Background: the larger joints of a collaborative robot arm are open at the back, where the drive electronics sit. Each needs a cover that people can safely bump into. Two per arm, 400 a year.

Heights are from the joint's reference plane; y points toward the narrow end.

- The housing's outline is an egg: arcs of 102 and 88 mm radius, centres 56 mm apart along y, joined by straight tangents.
- Its rim is stepped: 106 mm high up to y = −45, sloping down to 46 mm at y = 50, then level.
- Four M4 threaded posts end at 161 mm, at x ±65, y −65 and at x ±55, y 111.
- The electronics are 154 mm across and end at 140 mm; cables above them need the room up to 170 mm.
- Nothing may stand beyond 180 mm. IP54, and the material must not feed a fire.

An egg-shaped shell with a stepped rim and deep screw wells is a moulding job; thermoforming could not make the wells. At 400 a year one simple mould is reasonable, so the shell has no undercuts: walls of 3 mm and 1 degree of draft. ABS V0 is tough when knocked and puts itself out.

The top lies at 174 mm, which leaves 171 mm inside for the cables. Its edge is rounded by 14 mm, so there is no hard corner to meet, except at the screw wells: their mouths cut through the rounding, and leave a sharp lip of about 45 degrees on the outer side. That lip must be rounded by 0.5 mm before the mould is made; the model still has it sharp.

The screws go down wells 8 mm wide, and their heads lie below the surface. Each well ends in a boss that rests on its post, so the post takes the screw's force rather than the rim. The rim follows the housing's step 1 mm above it, and that gap sets how far a foam gasket is squeezed, however hard someone tightens the screws. Small radii at the roots of the bosses take off the notch.

The screws' holes lie inside the gasket's line, and where the cover faces up the wells hold water. A bare screw head on plastic wouldn't keep it out, and IP54 would be lost there. So each screw has a bonded sealing washer under its head, 7.2 mm across and 1 mm thick. The head ends at 169 mm, still under the rounded surface, which is 170 mm high over the head's outer edge. An M4 x 10 screw still reaches 6 mm into its post.

The model, in build123d:

```python
"""Large cap."""

from functools import cache
from math import asin, cos, degrees, hypot, radians, sin, sqrt, tan
from types import SimpleNamespace
from build123d import *

JOINT_TABLE = {  # large, medium, small
    "name": ("Large", "Medium", "Small"),
    "neck_d": (200, 152, 120),
    "barrel_d": (204, 158, 126),
    "nose_d": (176, 136, 110),  # the barrel's bulge, opposite the branch
    "nose_y": (56, 38, 32),
    "neck": (125, 112, 92),  # from here to "top": heights from the joint's reference plane, the first two below it
    "step": (70, 62, 52),
    "seam_high": (106, 82, 65),
    "seam_low": (46, 37, 25),
    "top": (174, 130, 108),
    "branch": (123, 105, 84),
    "cap_round": (14, 12, 10),
    "step_round": (7, 6, 5),
    "wall": (7, 6, 6),
    "spigot_d": (180, 136, 106),  # link to link
    "spigot_l": (18, 16, 16),
    "rim": (13, 11, 9),
    "socket_screws": ((24, 6, 20), (20, 5, 16), (12, 5, 12)),  # count, thread, length: enough for friction to carry the arm's moment
    "socket_dowel": ((6, 16), (5, 14), (4, 12)),  # two clock each link and take its torque; their holes are reamed through socket and spigot together, and the pair is marked
    "land_d": (175, 125, 95),  # under the lip seal: hard anodised, and polished to Ra 0.4
    "mouth_d": (192, 140, 110),  # round it
    "seal_w": (8, 7, 7),
    "gear_d": (190, 138, 107),  # crossed-roller output bearing
    "roller_d": (148, 104, 78),
    "roller_w": (25, 16, 14),
    "roller_kn": ((49, 77), (22, 33), (10, 14)),  # dynamic and static: the large one tilts under 3,600 and 5,700 N m, where the loaded arm gives 1,500
    "out_d": (140, 98, 72),
    "pilot_d": (64, 44, 28),
    "gear_face": (14, 12, 10),  # its front, from the neck's face
    "out_pcd": (108, 76, 58),
    "out_screws": ((12, 12, 30), (12, 8, 25), (8, 6, 20)),  # class 12.9, as are the cup's, since friction carries the torque
    "gear_size": (58, 40, 25),  # high-torque strain-wave set with a cup
    "gear_l": (68, 52, 36),
    "spline_w": (35, 26, 18),
    "flex_d": (147, 102, 63),
    "boss": ((111, 10), (74, 8), (48, 5)),  # the cup's: across, thick
    "cup_pcd": (92, 60, 38),
    "cup_screws": ((12, 12, 25), (12, 8, 20), (8, 5, 12)),
    "wave_l": (24, 16, 12),
    "ring": (16, 15, 12),  # the housing's shoulder
    "ring_pcd": (174, 125, 97),
    "ring_screws": ((16, 8, 110), (16, 6, 90), (8, 5, 65)),
    "casing_d": (154, 108, 82),  # motor
    "end_wall": (10, 9, 8),
    "floor_sunk": (2, 3, 2),  # the casing's floor, under its flange's back
    "casing_screws": ((4, 5, 90), (4, 4, 70), (4, 3, 50)),  # they keep the cartridge together
    "shield_t": (5, 3, 14),
    "shield_hub": (5, 5, 0),  # the rear bearing's seat reaches this far toward the rotor, inside the end winding
    "shield_screws": ((4, 4, 12), (4, 3, 10), (4, 3, 20)),
    "stator_d": (140, 96, 70),
    "stator_l": (65, 50, 26),
    "shaft_d": (50, 40, 35),
    "rotor_seat_d": (54, 44, 38),
    "flats": (46, 36, 31),  # across them, at both ends of the rotor shaft
    "circlip": ((45.5, 1.75), (36, 1.75), (31.3, 1.2)),  # DIN 471 on its nose: the groove's root, and the ring's thickness
    "bearing": (("6810", 65, 7), ("6808", 52, 7), ("6707", 44, 5)),  # type, outside, width
    "tube_d": (31, 26, 21),
    "tail_bearing": (("6706", 37, 4), ("6705", 32, 4), ("6704", 27, 4)),  # carries the wire tube in the rotor shaft, and shuts the grease in
    "brake_d": (96, 74, 54),
    "brake_l": (28, 23, 18),
    "brake_watts": (20, 14, 8),
    "brake_torque": (13, 7, 3),  # N m: through the gear it holds the full load, and stays under what the gear bears in a crash
    "brake_pcd": (84, 64, 46),
    "brake_screws": ((3, 4, 30), (3, 3, 25), (3, 3, 20)),
    "post_r": (63, 45, 33.5),  # the boards' standoffs and spacers
    "spacer_d": (24, 14, 10),  # thick, to lead the servo drive's heat into the motor's casing
    "drive_screws": ((3, 4, 60), (3, 4, 55), (3, 3, 50)),
}
PILOT_L = 3
WINDING = 6
WINDING_GAP = 3
STATOR_LEDGE = 2
TUBE_BUSH = (1, 12)
RETAINER_T = 3
BOARD_T = 1.6
ENCODER_ROOM = 10
DRIVE_ROOM = 12
RING_GAP = 1.5
CAP_WALL, CAP_DRAFT, CAP_BOSS, CAP_SCREW_IN, CAP_M, GASKET_T = 3, 1, 13, 10, 4, 1


class Size(SimpleNamespace):
    """One column of the joint table, with the stations that follow from it."""

    __hash__ = object.__hash__

    def __init__(self, column, **changed):
        super().__init__(**{key: row[column] for key, row in JOINT_TABLE.items()})
        self.bearing_type, self.bearing_d, self.bearing_w = self.bearing
        self.slope_from, self.slope_to = -round(0.225 * self.neck_d), self.neck_d / 4
        self.slope = degrees(asin((self.seam_high - self.seam_low) / hypot(self.seam_high - self.seam_low, self.slope_to - self.slope_from)))
        self.cup_at = self.gear_face + self.roller_w
        self.gear_back = self.cup_at + self.gear_l
        self.spline_at, self.front_bearing = self.gear_back - self.spline_w, self.gear_back - PILOT_L
        self.wave_back = self.front_bearing - RETAINER_T - 1
        self.seat = self.gear_back + self.end_wall
        self.floor, self.ledge_d = self.seat - self.floor_sunk, self.stator_d - 2 * STATOR_LEDGE
        self.stator_at = self.floor + WINDING_GAP + WINDING
        self.shield_at = self.stator_at + self.stator_l + WINDING + WINDING_GAP
        self.rear_bearing, self.casing_end = self.shield_at - self.shield_hub, self.shield_at + PILOT_L
        self.shield_back = self.casing_end + self.shield_t
        self.brake_back = self.shield_back + self.brake_l
        self.board_at, self.board_d = self.brake_back + ENCODER_ROOM, self.casing_d - 4
        self.shaft_end, self.output_ring_at, self.drive_at = self.board_at - RING_GAP - 2, self.board_at + BOARD_T + RING_GAP, self.board_at + DRIVE_ROOM
        self.stack_d, self.nest_d, self.shoulder_bore = self.gear_d - 2, self.roller_d + 4, self.casing_d + 4
        self.journal_d, self.shaft_bore, self.dowel_r = self.tube_d - 1, self.tube_d + 3, self.out_d / 2 - 8
        self.bush_d = self.tube_d + 2 * TUBE_BUSH[0]
        vars(self).update(changed)
        self.ring_top = self.seat + self.ring


LARGE = Size(0)
CLEARANCE = {3: 3.4, 4: 4.5, 5: 5.5, 6: 6.6, 8: 9, 10: 11, 12: 13.5}
ON_BASE = (Align.CENTER, Align.CENTER, Align.MIN)


def drill(holes):
    """Cuts the holes from the part that is being built."""
    tools = []
    for h in holes:
        mouth = Plane(h.at, z_dir=h.way)
        tools.append(Solid.make_cylinder(h.d / 2, h.depth, mouth))
        if h.drill_depth > h.depth:
            tools.append(Solid.make_cylinder(h.core / 2, h.drill_depth, mouth))
        if h.seat[1]:
            tools.append(Solid.make_cylinder(h.seat[0] / 2, h.seat[1], mouth))
        if h.sink:
            tools.append(Solid.make_cone(h.sink / 2, 1, h.sink / 2 - 1, mouth))
    if tools:
        add(tools, mode=Mode.SUBTRACT)


def broken(points):
    """Corners (diameter, z) of a turned section as (radius, z); a third number chamfers that corner."""
    spots, corners = [Vector(p[0] / 2, p[1]) for p in points], []
    for k, p in enumerate(points):
        beside = (spots[k - 1], spots[(k + 1) % len(spots)])
        corners += [spots[k] + (other - spots[k]).normalized() * p[2] for other in beside] if len(p) > 2 else [spots[k]]
    return [(round(c.X, 4), round(c.Y, 4)) for c in corners]


def outline(points, plane=Plane.XY):
    with BuildSketch(plane) as sketch:
        with BuildLine():
            Polyline(*points, close=True)
        make_face()
    return sketch.sketch


def section(points):
    return outline(broken(points), Plane.XZ)


def turned(points, holes=()):
    with BuildPart() as piece:
        revolve(section(points), Axis.Z)
        drill(holes)
    return piece.part


def egg(j, inset=0, z=0):
    big, small = j.barrel_d / 2 - inset, j.nose_d / 2 - inset
    lean = asin((big - small) / j.nose_y)
    low, high = (big * cos(lean), big * sin(lean)), (small * cos(lean), j.nose_y + small * sin(lean))
    with BuildSketch(Plane.XY.offset(z)) as sketch:
        with BuildLine():
            ThreePointArc((-low[0], low[1]), (0, -big), low)
            Line(low, high)
            ThreePointArc(high, (0, j.nose_y + small), (-high[0], high[1]))
            Line((-high[0], high[1]), (-low[0], low[1]))
        make_face()
    return sketch.sketch


def above_seam(j, lift=0, x=0):
    far = 2 * j.neck_d
    line = [(-far, j.seam_high), (j.slope_from, j.seam_high), (j.slope_to, j.seam_low), (far, j.seam_low)]
    return outline([(y, z + lift) for y, z in line] + [(far, far), (-far, far)], Plane.YZ.offset(x))


def cap_posts(j):
    """Feet of the four posts that the cap is screwed to: two on the high seam, two on the low."""
    front, back = ((d / 2 - CAP_SCREW_IN) / sqrt(2) for d in (j.barrel_d, j.nose_d))
    return [Vector(side * front, -front, j.seam_high) for side in (-1, 1)] + [Vector(side * back, j.nose_y + back, j.seam_low) for side in (-1, 1)]


def cap_form(j, inset, start):
    """The cap's outside, or with an inset its inside, drawn down to start."""
    lean = tan(radians(CAP_DRAFT))
    with BuildPart() as form:
        extrude(egg(j, inset - (j.seam_low - start) * lean, start), j.top - inset - start, taper=CAP_DRAFT)
        fillet(form.edges().group_by(Axis.Z)[-1], j.cap_round - inset)
    return form.part


def cap_room(j, start):
    with BuildPart() as room:
        add(cap_form(j, CAP_WALL, start))
        with Locations(*[(p.X, p.Y, j.top - CAP_BOSS) for p in cap_posts(j)]):
            Cone(6.5, 6.8, CAP_BOSS, align=ON_BASE, mode=Mode.SUBTRACT)
        fillet([root for root in room.edges(Select.NEW) if (root @ 0.5).Z > j.top - CAP_BOSS + 0.1], CAP_WALL / 3)
    return room.part


def cap_wells(j):
    """For the screws' heads, each on a bonded sealing washer, 7.2 across and 1 thick."""
    bottom = j.top - CAP_BOSS
    well = turned([(0, bottom), (CLEARANCE[CAP_M], bottom), (CLEARANCE[CAP_M] + 0.1, bottom + CAP_WALL), (8, bottom + CAP_WALL), (8.4, j.top + 1), (0, j.top + 1)])
    return [Pos(p.X, p.Y) * well for p in cap_posts(j)]


@cache
def make_cap(j):
    with BuildPart() as cap:
        add(cap_form(j, 0, j.seam_low))
        add([cap_room(j, j.seam_low - 1), *cap_wells(j)], mode=Mode.SUBTRACT)
        extrude(above_seam(j, GASKET_T), j.barrel_d, both=True, mode=Mode.INTERSECT)
    return cap.part


result = make_cap(LARGE)
```
